The outward half of a toy robot's right leg carries the leg on the body and shows most of its armour styling. From the leg's middle plane, where it meets the inward half, a fixed 3 mm steel rod reaches 6.5 mm into it on the hip axis, and a second one 7 mm behind does the same and must stay clear as the leg swings 10° each way; a steady 13 N pulls the leg down on the first rod, and a child leaning on the robot may press that rod down with 50 N. The shoe turns on an axis 56 mm below the hip, its side 22.3 mm from the plane with a 5.1 mm hole; 10 mm ahead of that axis and 22 mm above it a 7 mm spring pushes up with 9 N. On the second rod a levelling link, 3 mm thick and centred on the plane, runs down to the shoe and needs a guide at its side. A black disc, 19 mm across with a 2.2 mm peg, is glued on outside at the shoe's axis. Yearly need: 200,000.

The rod ends inside this half, so its bearing can be a blind hole hidden under the skin. The bore ends 11.5 mm from the middle plane, so the rod never touches bottom, and tapers from 3.34 to 3.1 mm for the mould, with a countersunk mouth. It sits 0.14 mm below the hip axis, because the steady pull seats the leg that way. Between the countersink and the rod's chamfer 5.3 mm bear, so at 50 N the pressure is 50 / (3 x 5.3) = 3.1 MPa, fine for greased ABS on steel. The hollow round the bearing leaves the second rod free. A bore that stopped 1 mm past the rod's end would leave the post behind it solid, 5.6 mm thick over the last 4.5 mm to the skin, and a sink mark on the hip's visible face. So the bore runs on 5 mm past the rod, which leaves a wall of about 1.2 mm round it and about 2 mm of skin at its end.

White ABS with 1.6 mm walls forms skin and structure in one shot. A 5 mm peg carries the shoe, and half a shelf with a gusset takes the spring. A 2.8 mm post stops 0.2 mm short of the levelling link and guides it.

Two bosses receive screws at the shin, and a well at the front of the hip takes one from outside. Cuff, shin panel and knee pad stand 0.5 to 0.7 mm proud, and the vents are grooves 0.5 mm deep, so the only extra piece for styling is the ankle disc.

CAD program (build123d, mm):

```python
"""Right leg outer.

x = 0 is the leg's middle plane, y = 0 the plane of hip and ankle axes, z = 0 the floor, 76 mm under the hip axis; the front looks toward -y.
The left leg's half is built and mirrored at the end, so that outward is -x in the result. What is marked INNER or inner serves the inward half only.
"""

import math
from bisect import bisect
from functools import cache
from itertools import accumulate
from build123d import *

WALL = 1.6
RIB = 1.1
DRAFT = 1  # degrees
BORE_DRAFT = 0.6  # degrees, on bosses, ribs and wells
PLAY = 0.2  # running fits between mouldings, on the diameter; all are greased
CEMENT = 0.05  # bond line
OUTER, INNER = 1, -1
SHELL_SCREW = dict(d=2.6, length=8, head=4.9, high=2.1, pilot=2, clear=2.9, boss=5.2)
SMALL_SCREW = dict(d=2.2, length=6.5, head=4.2, high=1.8, pilot=1.7, clear=2.5, boss=4.4)
WELL, WELL_WALL, WELL_FLOOR = 5.4, 1.1, 1.4  # wall and floor
SPIGOT, SPIGOT_H = 4.2, 1.2  # on each shell boss, locates the two halves
LEG_X = 37.5
HIP_Z, ANKLE_Z = 76, 20
LEVEL_Y = 7  # the levelling link lies this far behind hip and ankle
HIP_AXIS = (0, HIP_Z)
ROD_D = 3
ROD_LENGTH = 88
KEY_W, KEY_Z, KEY_END_X = 6, 5, 31.4  # the lever's boss that keys into the leg
ANKLE_PEG, ANKLE_FACE, ANKLE_IN = 5, 22.3, 17.6
SEATED = 0.14  # the bores of hip, ankle and link lie so far off their pins, the way that the spring seats them: their play, and a part of the linkage's give
LINK_T = 3
LINK_HUB = 5.2
LINK_GUIDE_Z = 52
ANKLE_SPRING = dict(wire=0.7, outer=7, coils=8, free=27, fitted=19.5)  # 9 N
SPRING_Y, SPRING_Z, SPRING_GUIDE = -10, 22.5, 3  # its foot; a notched rib guides it so far under its shelf
SHELF_Z, SHELF_W = SPRING_Z + ANKLE_SPRING["fitted"], 10
FLARE = [(3, -35, 35, 25.7, 3.5), (20, -31, 31.5, 25.3, 3.2), (31, -26.8, 29, 23.2, 2.9), (40, -23, 25, 19.8, 2.6), (48, -17.5, 18.5, 15.3, 2.5), (54, -12.5, 13, 11.3, 2.5)]
KNEE = [(45.5, -14.5, 15, 12.6, 2.6), (50, -16.2, 16.7, 14.6, 2.6), (56, -16.2, 16.7, 15.3, 2.6), (61, -15, 15.3, 14, 2.6), (66, -11, 11, 10.2, 2.5)]
KNUCKLE = [(58, -12.5, 12.5, 12, 2.4), (65, -12.8, 12.8, 12.4, 2.4), (70, -13.5, 13.5, 13.7, 2.3), (86.8, -13.6, 13.6, 13.9, 2.2)]
KNUCKLE_DOME, KNUCKLE_FLAT, KNUCKLE_INNER = 13.3, 8.6, (12, 14, 20, 21)
KNEE_SLOPE = ((61.5, KNUCKLE_FLAT), (56, 16))  # z, width: the inner half clears the belly
SIDE_PLATE = [(-40, 33), (-26.5, 32.3), (-23.5, 28), (-14.5, 8), (-12, 6), (11, 6), (13.5, 8), (15.5, 18), (20, 27), (27, 35.5), (40, 37), (40, 95), (-40, 95)]  # y, z
CUFF = [(-36, 47), (-22, 42.5), (-17.5, 31), (-11.5, 10), (10.5, 10), (12.5, 19), (17, 29), (24, 39), (36, 45), (42, 20), (30, -4), (-36, -4)]
CUFF_RISE = 0.7
SHIN_PANEL = [(-10.5, 31), (10.5, 31), (5, 49), (-5, 49)]
KNEE_PAD = [(-9, 51.5), (9, 51.5), (9, 60), (6, 62), (-6, 62), (-9, 60)]
VENTS = [(-15.5, 41.5, 5, 18), (-14.5, 36.5, 4.4, 18), (16, 43.5, 1.8, -15), (15, 39, 2.6, -15), (13.5, 34.5, 3.2, -15)]  # y, z, long, slant
KNUCKLE_SCREW = (-14.2, 79)
SHIN_SCREWS = [(-18, 39), (18.5, 39)]
DISC_D = 19
DISC_X = 25.5
DISC_TILT = 6
DISC_PEG = 2.2
WIRE_HOLE = (-9.5, -4.6, 73.3, 79.6)  # y from and to, z from and to; the foot motor's plug passes


def along(at, way, distance):
    return Vector(at) + Vector(way) * distance


def peg(at, way, d, length, draft=0.0):
    """A round pin of diameter d at its start; it narrows by the draft, or widens if that is negative."""
    plane = Plane(origin=at, z_dir=way)
    if not draft:
        return Solid.make_cylinder(d / 2, length, plane)
    return Solid.make_cone(d / 2, d / 2 - length * math.tan(math.radians(draft)), length, plane)


def corners(u0, u1, v0, v1):
    return [(u0, v0), (u1, v0), (u1, v1), (u0, v1)]


def grown(points, by):
    """The closed outline moved outward."""
    turn = math.copysign(1, sum(a[0] * b[1] - a[1] * b[0] for a, b in zip(points, points[1:] + points[:1])))
    out = []
    for a, p, b in zip(points[-1:] + points, points, points[1:] + points[:1]):
        s, t = (Vector(p) - Vector(a)).normalized(), (Vector(b) - Vector(p)).normalized()
        move = (s + t) * (turn * by / (1 + s.dot(t)))
        out.append((p[0] + move.Y, p[1] - move.X))
    return out


def outline(points, plane, level, smooth=False):
    spots = [plane.from_local_coords((u, v, level)) for u, v in points]
    return Wire([Edge.make_spline(spots, periodic=True)]) if smooth else Wire.make_polygon(spots)


def prism(points, plane, start, end, draft=0.0, grow=0.0, smooth=False):
    """An outline on the plane, drawn out from start to end; it narrows by the draft on the way."""
    first = outline(grown(points, grow), plane, start, smooth)
    if not draft:
        return Solid.extrude(Face(first), plane.z_dir * (end - start))
    last = grown(points, grow - abs(end - start) * math.tan(math.radians(draft)))
    if smooth:
        return Solid.make_loft([first, outline(last, plane, end, smooth)], ruled=True)
    low, high = ([plane.from_local_coords((u, v, w)) for u, v in ring] for ring, w in ((grown(points, grow), start), (last, end)))
    sides = [Face(Wire.make_polygon([low[k - 1], low[k], high[k], high[k - 1]])) for k in range(len(low))]
    return Solid(Shell([Face(first), Face(Wire.make_polygon(high)), *sides])).fix()


def drawn(sketch, plane, start, end, draft=0.0):
    """A sketch of lines and arcs on the plane, drawn out from start to end; it narrows by the draft."""
    face = (plane.offset(start) * sketch.face())
    way = plane.z_dir * (end - start)
    if face.normal_at().dot(way) < 0:
        face = -face
    return Solid.extrude_taper(face, way, draft) if draft else Solid.extrude(face, way)


def rounded(u0, u1, v0, v1, radius):
    with BuildSketch() as shape:
        with Locations(((u0 + u1) / 2, (v0 + v1) / 2)):
            RectangleRounded(u1 - u0, v1 - v0, radius)
    return shape.sketch


def slot(a, b, width):
    with BuildSketch() as shape:
        SlotCenterPoint(((a[0] + b[0]) / 2, (a[1] + b[1]) / 2), b, width)
    return shape.sketch


def turned(points, axis=Axis.Z):
    """A solid of revolution from a closed outline of (radius, place along the axis)."""
    plane = Plane(origin=axis.position, z_dir=axis.direction)
    return Solid.revolve(Face(Wire.make_polygon([plane.from_local_coords((r, 0, w)) for r, w in points])), 360, axis)


def section(row, place, past, lean, steps=14):
    """Half of a superellipse that stands on the seam and leans in from it for draft."""
    u, v0, v1, high, n0, n1 = row
    mid, half, high = (v0 + v1) / 2, (v1 - v0) / 2, high + past
    lean = min(lean * high, 0.5 * half)
    fine = []
    for k in range(401):
        t, power = k * math.pi / 400, 2 / (n1 if k < 200 else n0)
        rise = math.sin(t) ** power if 0 < k < 400 else 0
        fine.append((mid + (half - lean * rise) * math.copysign(abs(math.cos(t)) ** power, math.cos(t)), high * rise - past))
    run = [0, *accumulate(math.dist(a, b) for a, b in zip(fine, fine[1:]))]
    points = [fine[0]]
    for k in range(1, steps):
        i = bisect(run, s := run[-1] * k / steps) - 1
        points.append([a + (b - a) * (s - run[i]) / (run[i + 1] - run[i]) for a, b in zip(fine[i], fine[i + 1])])
    points = [place(u, v, w) for v, w in (*points, fine[-1])]
    ways = [(place(u, -lean, way * high) - place(u, 0, 0)).normalized() * (run[-1] / steps) for way in (1, -1)]
    return Wire([Edge.make_spline(points, ways, parameters=list(range(steps + 1)), scale=False)])


def laid(rows, grow, ends, count):
    """The rows moved out by grow, with their ends closed, at even steps on curves that never overshoot.
    An end is (depth, fullness) of its dome, or None if it is cut square."""
    rows = [[*r[:4], *(r[4] if isinstance(r[4], tuple) else (r[4], r[4]))] for r in rows]
    for k, way, end in ((0, 1, ends[0]), (-1, -1, ends[1])):
        rows[k][0] += way * end[0] if end else 0
    near = [(rows[max(k - 1, 0)], rows[min(k + 1, len(rows) - 1)]) for k in range(len(rows))]
    rows = [[r[0], *(r[i] + way * grow * math.hypot(1, (b[i] - a[i]) / (b[0] - a[0])) for i, way in ((1, -1), (2, 1), (3, 1))), *r[4:]] for r, (a, b) in zip(rows, near)]
    for way, end in ((1, ends[0]), (-1, ends[1])):
        if end:
            (u, v0, v1, high, *full), rest = (rows[0], rows) if way > 0 else (rows[-1], rows[::-1])
            mid, depth = (v0 + v1) / 2, end[0] + grow
            dome = [[u - way * depth * (1 - f ** end[1]) ** (1 / end[1]), mid + (v0 - mid) * f, mid + (v1 - mid) * f, high * f, *full] for f in (0.16, 0.3, 0.45, 0.6, 0.72, 0.82, 0.9, 0.96)]
            rows = (dome + rest)[::way]
    steps = [math.hypot(b[0] - a[0], max(abs(q - p) for p, q in zip(a[1:3], b[1:3]))) for a, b in zip(rows, rows[1:])]
    rates = [[(q - p) / h for p, q in zip(a, b)] for a, b, h in zip(rows, rows[1:], steps)]
    slopes = [rates[0], *([2 * p * q / (p + q) if p * q > 0 else 0 for p, q in zip(a, b)] for a, b in zip(rates, rates[1:])), rates[-1]]
    out = []
    for i in range(count):
        s, k = i * sum(steps) / (count - 1), 0
        while k < len(steps) - 1 and s > steps[k]:
            s, k = s - steps[k], k + 1
        t, h = s / steps[k], steps[k]
        out.append([(1 + 2 * t) * (1 - t) ** 2 * a + t * (1 - t) ** 2 * h * p + t * t * (3 - 2 * t) * b + t * t * (t - 1) * h * q
                    for a, b, p, q in zip(rows[k], rows[k + 1], slopes[k], slopes[k + 1])])
    return out


def hull(rows, place, grow=0.0, ends=(None, None), past=1.5, count=16):
    """One side of a sculpted body, lofted through its rows and grown by so much. It reaches a little past its seam."""
    rows, past = laid(rows, grow, ends, count), past - grow / 8
    near = [(rows[max(k - 1, 0)], rows[min(k + 1, len(rows) - 1)]) for k in range(len(rows))]
    steep = [min(math.hypot(1, max(abs(b[1] - a[1]), abs(b[2] - a[2])) / (b[0] - a[0])), 4) for a, b in near]
    skin = Shell.make_loft([section(r, place, past, math.tan(math.radians(DRAFT)) * s) for r, s in zip(rows, steep)]).face()
    edges = skin.edges().sort_by(lambda e: (e @ 0.5).dot(place(0, 0, 1) - place(0, 0, 0)))
    chords = [Edge.make_line(e @ 0, e @ 1) for e in edges[2:]]
    return Solid(Shell([skin, Face(Wire([*edges[:2], *chords])), *(Face(Wire([e, chord])) for e, chord in zip(edges[2:], chords))])).fix()


def surface(shape, at, way):
    """Where a line that comes in against this way first meets the shape."""
    return max((p for p, _ in shape.find_intersection_points(Axis(at, way))), key=lambda p: p.dot(Vector(way)))


def solid(shape):
    return max(shape.solids(), key=lambda s: s.volume)


def common(shape, *others):
    for other in others:
        shape = Compound((shape & other).solids())
    return shape


def beyond(plane, level, way):
    """All that lies on one side of a level over the plane."""
    return prism(corners(-300, 300, -300, 300), plane, level, level + way * 300)


def on_x(axis, x):
    return Vector(x, *axis)


def x_peg(axis, start, end, d, draft=0.0):
    """A pin along x through (y, z)."""
    return peg(on_x(axis, start), (math.copysign(1, end - start), 0, 0), d, abs(end - start), draft)


def boss(at, way, screw=SHELL_SCREW, length=45):
    return peg(at, way, screw["boss"], length, -BORE_DRAFT)


def spigot(at, way):
    return peg(along(at, way, 0.5), -Vector(way), SPIGOT, SPIGOT_H + 0.5)


def pilot(at, way, depth, screw=SHELL_SCREW):
    return peg(along(at, way, -2), way, screw["pilot"] + 0.05, depth + 2, BORE_DRAFT)


def depth_to(room, at, way):
    """How deep a pilot hole may go: nearly to the wall."""
    return min((surface(room, at, way) - Vector(at)).length - 0.5, 19)


def well_tube(at, way, length=45):
    return peg(at, -Vector(way), WELL + 2 * WELL_WALL, length, -BORE_DRAFT)


def well_bore(at, way, length=45):
    seat, back = SPIGOT_H + WELL_FLOOR, SHELL_SCREW["clear"] / 2
    socket, flare_out = (SPIGOT + PLAY) / 2, length * math.tan(math.radians(BORE_DRAFT))
    return turned([(0, -1), (socket, -1), (socket, SPIGOT_H), (back, SPIGOT_H), (back, seat), (WELL / 2, seat), (WELL / 2 + flare_out, length), (0, length)], Axis(at, -Vector(way)))


def leg_place(half):
    return lambda z, y, width: Vector(half * width, y, z)


@cache
def flare(half, grow):
    return hull([(FLARE[0][0] + grow / 2, *FLARE[0][1:]), *FLARE[1:]], leg_place(half), grow, past=1, count=12)


@cache
def knee(half, grow):
    return hull(KNEE, leg_place(half), grow, past=0.9, count=11)


@cache
def leg_body(half, grow):
    """One half of the left leg: flare, knee band and hip knuckle."""
    rows = KNUCKLE if half == OUTER else [(*row[:3], width, row[4]) for row, width in zip(KNUCKLE, KNUCKLE_INNER)]
    with BuildPart() as leg:
        add(flare(half, grow))
        add(knee(half, grow))
        add(hull(rows, leg_place(half), grow, (None, (KNUCKLE_DOME, 2)), past=0.8))
        if half == INNER:
            (z0, w0), (z1, w1) = KNEE_SLOPE
            add(prism([(-w0, 100), (-w0, z0), (-w1, z1), (-30, z1), (-30, 100)], Plane.XZ, -30, 30, grow=-grow), mode=Mode.SUBTRACT)
    return leg.part


@cache
def leg_skin(half):
    with BuildPart() as leg:
        add(leg_body(half, 0))
        add(common(prism(CUFF, Plane.YZ, -half * 3, half * 30), flare(half, CUFF_RISE)))
        if half == OUTER:
            add(common(prism(SHIN_PANEL, Plane.YZ, 8, 30), flare(half, 0.5)))
            add(common(prism(KNEE_PAD, Plane.YZ, 5, 30), knee(half, 0.6)))
    return leg.part


UP = (0, 0, 1)


def leg_screws(half):
    """Seam points and ways of the screws whose wells, and whose bosses, lie in this half of the left leg."""
    knuckle, shin = [((0, *KNUCKLE_SCREW), (-1, 0, 0))], [((0, *spot), (1, 0, 0)) for spot in SHIN_SCREWS]
    return (knuckle, shin) if half == OUTER else (shin, knuckle)


def side_plate(half, grow=0.0):
    """What is kept of the flare: it arches over toe and heel, and reaches down beside the shoe."""
    return prism(SIDE_PLATE, Plane.YZ, -half * 3, half * 35, -BORE_DRAFT, grow - 0.2)


def disc_plane(half, lift=0.0):
    tilt = math.radians(DISC_TILT)
    return Plane((half * DISC_X, 0, ANKLE_Z), (0, half, 0), (half * math.cos(tilt), 0, math.sin(tilt))).offset(lift)


def key_pocket(grow=0.0):
    return drawn(slot((0, HIP_Z), (0, HIP_Z + KEY_Z), KEY_W + 0.15 + 2 * grow), Plane.YZ, -KNUCKLE_FLAT - 1, KEY_END_X - LEG_X + grow, BORE_DRAFT)


def knuckle_lug(half):
    y, z = KNUCKLE_SCREW
    wide, long = (WELL + 2, SPIGOT_H + WELL_FLOOR) if half == OUTER else (6.4, KNUCKLE_FLAT - 0.3)
    return drawn(slot((y + 4, z - 1.5), (y, z), wide), Plane.YZ, -half * 0.5, half * long, DRAFT)


def spring_seat(half):
    """The shelf that the ankle's spring bears on, its gusset, and a notched rib that guides the spring."""
    def rib(y0, y1, z0, z1):
        return prism(corners(y0, y1, z0, z1), Plane.YZ, 0, half * 26, -BORE_DRAFT)
    front, rear, guide = SPRING_Y - SHELF_W / 2 - 1, SPRING_Y + SHELF_W / 2, SHELF_Z - SPRING_GUIDE
    notch = peg((0, SPRING_Y, guide - 3), UP, ANKLE_SPRING["outer"] + 2 * PLAY, 4)
    return [rib(front, rear, SHELF_Z + 0.03, SHELF_Z + RIB), rib(SPRING_Y - RIB / 2, SPRING_Y + RIB / 2, SHELF_Z + 0.5, SHELF_Z + 5), rib(front, rear, guide - RIB, guide) - notch]


def link_slot(grow=0.0):
    """The link's hub lies in it, flush with the knuckle's inner face, so that the rear rod finds the eye."""
    y = LEVEL_Y - 0.05
    return slot((y, HIP_Z - 1.3), (y, HIP_Z + 1.3), LINK_HUB + 2 * PLAY + 2 * grow)


def wire_hole(grow=0.0):
    y0, y1, z0, z1 = WIRE_HOLE
    return rounded(y0 - grow, y1 + grow, z0 - grow, z1 + grow, 0.5)


@cache
def leg_half(half):
    wells, bosses = leg_screws(half)
    ankle, out = (0, ANKLE_Z), (half, 0, 0)
    with BuildPart() as room:
        add(leg_body(half, -WALL))
        add([*(well_tube(*screw) for screw in wells), *(boss(*screw) for screw in bosses)], mode=Mode.SUBTRACT)
        add([x_peg(ankle, half * ANKLE_IN, half * 28, ANKLE_PEG - 0.05, -BORE_DRAFT), x_peg(ankle, half * (ANKLE_FACE + PLAY), half * 28, ANKLE_PEG + 2.4)], mode=Mode.SUBTRACT)
        add(x_peg((LEVEL_Y, LINK_GUIDE_Z), half * (LINK_T / 2 + PLAY), half * 18, 2.8, -BORE_DRAFT), mode=Mode.SUBTRACT)  # guides the levelling link
        add(spring_seat(half), mode=Mode.SUBTRACT)
        add(x_peg(HIP_AXIS, 0.5, 16, ROD_D + 2.4, -BORE_DRAFT) if half == OUTER else key_pocket(1.3), mode=Mode.SUBTRACT)
    with BuildPart() as leg:
        add(leg_skin(half))
        add(knuckle_lug(half))
        add(x_peg(ankle, half * 20, half * 30, DISC_D - 0.4) - beyond(disc_plane(half), 0, 1))
        add(room.part, mode=Mode.SUBTRACT)
        add(side_plate(half), mode=Mode.INTERSECT)
        add(beyond(Plane.YZ, 0, -half), mode=Mode.SUBTRACT)
        add([spigot(*screw) for screw in bosses])
        add([pilot(at, way, depth_to(flare(half, -WALL), at, way) - 1 if half == OUTER else KNUCKLE_FLAT - 1.6) for at, way in bosses], mode=Mode.SUBTRACT)
        add([well_bore(*screw) for screw in wells], mode=Mode.SUBTRACT)
        add(x_peg(ankle, half * (DISC_X - 4.5), half * 30, DISC_PEG + CEMENT, -BORE_DRAFT), mode=Mode.SUBTRACT)
        if half == OUTER:
            # the bore runs on past the rod's end, so that no solid post sinks the skin
            add([x_peg((0, HIP_Z - SEATED), 0, ROD_LENGTH / 2 - LEG_X + 5, ROD_D + 0.34, BORE_DRAFT), x_peg((0, HIP_Z - SEATED), 0.4, 1, ROD_D + 1.3, 45)], mode=Mode.SUBTRACT)
            with BuildSketch(Plane.YZ.offset(13)):
                for y, z, long, slant in VENTS:
                    with Locations((y, z)):
                        SlotOverall(long, 1.4, rotation=slant)
            add(common(extrude(amount=15, mode=Mode.PRIVATE), leg_body(half, 1.2)) - flare(half, -0.5), mode=Mode.SUBTRACT)
        else:  # for the lever and its screw, the two rods and the foot's wires
            add(key_pocket(), mode=Mode.SUBTRACT)
            with BuildSketch(Plane.YZ.offset(-KNUCKLE_FLAT - 1)):
                with Locations(HIP_AXIS):
                    Circle(ROD_D / 2 + PLAY)
                with Locations((0, HIP_Z + KEY_Z)):
                    Circle(SMALL_SCREW["clear"] / 2)
                add([link_slot(), wire_hole()])
            extrude(amount=5.5, mode=Mode.SUBTRACT)
    return solid(leg.part)


part = leg_half(OUTER)

with BuildPart() as other:
    add(part)
    mirror(about=Plane.YZ, mode=Mode.REPLACE)

result = other.part
```
